This piece joins a carbon spring foot to the adjustable ankle joint of an artificial leg. Sizes are from the centre of the joint's spherical seat, z up and x rearward.
- Above: a receiver whose rim rides on a 25 mm radius sphere. Its four M8 set screws, a quarter turn apart, press 7.6 mm from the axis at z = 29.7 on faces that lean outward by 14° toward the top, and so pull the joint shut. The receiver's pocket ends at z = 35.
- The joint tilts 7° each way.
- Below: the foot's flat plate. Its face passes through x = 0, z = -14 and rises rearward at 50°. Two 8.5 mm holes for M8 bolts lie 15 mm apart, 10 mm up the slope from that point.
- Load: 1,471 N, up to 125 mm in front of the axis, over millions of steps.
- Rain and sweat.
- 3,000 a year.

The load gives 1,471 x 0.125 = 184 N m. The narrowest place is the neck under the leaning faces, which I make 13.3 mm square. If it took the whole moment it would see 184,000 / 392 = 470 MPa, too much for aluminium over millions of steps. Tempered 420 stainless carries it and stands sweat.

The body is turned, with its dome of 25 mm radius, and the four faces are then milled. Each runs into its foot on a 3.2 mm radius, because a sharp corner there would start a crack. Faces and roots are hardened against the screw tips. The top ends at z = 33.5, so it stays under the pocket's end when tilted.

The lower body is 33 mm across and cut off at 50° to lie flat on the plate. Two M8 threads, 13 mm deep, are tapped square to that face, so the bolts go in from behind the plate.

CAD program (CadQuery, mm):

```python
"""Foot adapter."""

import math
import cadquery as cq

ANKLE_HEIGHT = 100  # centre of the foot pyramid's dome
DOME_R = 25
PYRAMID_FLOOR, PYRAMID_TOP_Z = 22.4, 33.5
PYRAMID_NECK, PYRAMID_D, PYRAMID_ANGLE = 13.3, 18.5, 14  # 17 across the top
PYRAMID_ROOT_R, PYRAMID_BLEND = 3.2, 3  # the faces and the turned corners run out into the dome on these radii
PYRAMID_FOOT = PYRAMID_NECK / 2 + PYRAMID_ROOT_R * (1 - math.tan(math.radians(45 + PYRAMID_ANGLE / 2)))  # where a face's plane meets the floor


def on_dome(d, lift=0):
    return d, math.sqrt((DOME_R + lift) ** 2 - d**2 / 4)


BLEND_D, BLEND_Z = on_dome(PYRAMID_D + 2 * PYRAMID_BLEND, PYRAMID_BLEND)  # the blend's centre
DOME_END_D, DOME_END_Z = on_dome(BLEND_D * DOME_R / (DOME_R + PYRAMID_BLEND))
SHANK_SLOPE = 50
SHANK_HEIGHT = 86
ADAPTER_D, ADAPTER_RIM_D, ADAPTER_TIP = 33, 36, -29
FOOT_BOLTS = [(10, -7.5), (10, 7.5)]
FOOT_BOLT_D = 8
FOOT_THREAD_DEPTH = 13
FOOT_HOLE_DEPTH = 16


def pyramid_flanks():
    """What is milled off the four sides of a pyramid."""
    rise = PYRAMID_TOP_Z + 1 - PYRAMID_FLOOR
    flank = (
        cq.Workplane("XZ")
        .polyline([
            (PYRAMID_FOOT, PYRAMID_FLOOR),
            (PYRAMID_D, PYRAMID_FLOOR),
            (PYRAMID_D, PYRAMID_FLOOR + rise),
            (PYRAMID_FOOT + rise * math.tan(math.radians(PYRAMID_ANGLE)), PYRAMID_FLOOR + rise),
        ])
        .close()
        .extrude(PYRAMID_D, both=True)
        .edges("|Y").edges("<X").fillet(PYRAMID_ROOT_R)
    )
    return [flank.rotate((0, 0, 0), (0, 0, 1), 90 * k) for k in range(4)]


# the face that the adapter stands on; x runs up it
slope = math.radians(SHANK_SLOPE)
ADAPTER_BASE = cq.Plane(
    origin=(0, 0, SHANK_HEIGHT - ANKLE_HEIGHT),
    xDir=(math.cos(slope), 0, math.sin(slope)),
    normal=(-math.sin(slope), 0, math.cos(slope)),
)

adapter = (
    cq.Workplane("XZ")
    .moveTo(0, ADAPTER_TIP)
    .lineTo(ADAPTER_D / 2 - 1, ADAPTER_TIP)
    .lineTo(ADAPTER_D / 2, ADAPTER_TIP + 1)
    .lineTo(ADAPTER_D / 2, 10)
    .lineTo(ADAPTER_RIM_D / 2, 12)
    .lineTo(ADAPTER_RIM_D / 2, on_dome(ADAPTER_RIM_D)[1])
    .radiusArc((DOME_END_D / 2, DOME_END_Z), -DOME_R)
    .radiusArc((PYRAMID_D / 2, BLEND_Z), PYRAMID_BLEND)
    .lineTo(PYRAMID_D / 2, PYRAMID_TOP_Z - 0.5)
    .lineTo(PYRAMID_D / 2 - 0.5, PYRAMID_TOP_Z)
    .lineTo(0, PYRAMID_TOP_Z)
    .close()
    .revolve(360, (0, 0), (0, 1))
)
for flank in pyramid_flanks():
    adapter = adapter.cut(flank)

adapter = adapter.cut(cq.Workplane(ADAPTER_BASE).rect(200, 200).extrude(-100))
for d, depth in [(FOOT_BOLT_D, FOOT_THREAD_DEPTH), (6.8, FOOT_HOLE_DEPTH)]:
    adapter = adapter.cut(cq.Workplane(ADAPTER_BASE).pushPoints(FOOT_BOLTS).circle(d / 2).extrude(depth))

result = adapter
```
